- Holds one end of a toothed belt on a carriage, and is seen by inductive sensors that mark the end of travel.
- Datum: the centre of an aluminium block's top, 88.9 mm wide and 60 mm long. It has four M5 threads, 22 mm to each side and 20 mm ahead and behind.
- The belt is T10, 25 mm wide, and lies along the middle with its teeth up: 2 mm thick under teeth 2.5 mm high, at 10 mm pitch.
- Peak pull on the belt is 615 N.
- A second clamp faces this one on a block 400 mm away. Between them they show a sensor metal without a break for at least 315 mm of travel; a 2 mm gap is allowed.
- The sensors are 12 mm wide, over the middle. Their faces are 11.3 mm above the block, and they see all metals, aluminium too, up to 6 mm away.
- Outdoors; ten a year.

Smooth jaws would have to hold 615 N by friction on polyurethane. Grooves let the teeth hold it instead: six of them share the pull at about 100 N each. The grooves are 2.7 mm deep for teeth of 2.5 mm, so the plate presses on the belt between the teeth.

The plate is 6.35 mm of 6061-T6. Lying on the belt, its top is 8.35 mm above the block, which leaves the sensors a gap of 3 mm.

A tail 18 mm wide runs 199.5 mm from the datum toward the other clamp. The tails meet with 1 mm between them and form one target 465 mm long, so no separate sensor flag is needed.

The outline is laser-cut, the grooves are milled, and four 5.5 mm holes pass the screws on either side of the belt.

CAD program (FreeCAD, mm):

```python
"""Belt clamp. Its grooves take six teeth of the belt. The tails of both clamps meet, and keep a sensor covered to the end of travel.

Drawn upside down: z = 0 is its top, 8.35 mm above the block, and z runs down toward the belt.
"""

import FreeCAD as App
import Part
from FreeCAD import Vector

PLATE = 6.35
BELT_PITCH = 10
GROOVE_H = 2.7
TRACK_BELT_W = 25
WHEELBASE = 400
BLOCK_L = 60
CLAMP_W, CLAMP_GROOVE, CLAMP_GROOVES, CLAMP_SCREW_X, CLAMP_SCREW_Y = 57.15, 5.556, 6, 22, 20
CLAMP_TAIL_W, CLAMP_TAIL_GAP = 18, 1
CLEAR = {3: 3.4, 4: 4.5, 5: 5.5, 6: 6.6, 8: 9, 10: 11}
CLAMP_SCREWS = [(i * CLAMP_SCREW_X, j * CLAMP_SCREW_Y) for i in (-1, 1) for j in (-1, 1)]


def slot(length, width, y, z, height):
    """A slot along x, length between the centres of its ends."""
    x, r = length / 2, width / 2
    edges = [
        Part.LineSegment(Vector(-x, y - r, z), Vector(x, y - r, z)).toShape(),
        Part.Arc(Vector(x, y - r, z), Vector(x + r, y, z), Vector(x, y + r, z)).toShape(),
        Part.LineSegment(Vector(x, y + r, z), Vector(-x, y + r, z)).toShape(),
        Part.Arc(Vector(-x, y + r, z), Vector(-x - r, y, z), Vector(-x, y - r, z)).toShape(),
    ]
    return Part.Face(Part.Wire(edges)).extrude(Vector(0, 0, height))


x, y = CLAMP_W / 2, (BLOCK_L + BELT_PITCH / 2) / 2
tail_x, tail_y = CLAMP_TAIL_W / 2, (WHEELBASE - CLAMP_TAIL_GAP) / 2
outline = Part.makePolygon([
    Vector(-x, -y, 0),
    Vector(x, -y, 0),
    Vector(x, y, 0),
    Vector(tail_x, y, 0),
    Vector(tail_x, tail_y, 0),
    Vector(-tail_x, tail_y, 0),
    Vector(-tail_x, y, 0),
    Vector(-x, y, 0),
    Vector(-x, -y, 0),
])
clamp = Part.Face(outline).extrude(Vector(0, 0, PLATE))
clamp = clamp.makeFillet(2, [e for e in clamp.Edges if e.BoundBox.ZLength > PLATE / 2])

grooves = [
    slot(TRACK_BELT_W + 1, CLAMP_GROOVE, (i - (CLAMP_GROOVES - 1) / 2) * BELT_PITCH, PLATE - GROOVE_H, GROOVE_H + 1)
    for i in range(CLAMP_GROOVES)
]
holes = [Part.makeCylinder(CLEAR[5] / 2, PLATE + 2, Vector(sx, sy, -1)) for sx, sy in CLAMP_SCREWS]
clamp = clamp.cut(grooves + holes)

result = clamp
Part.show(result)
```
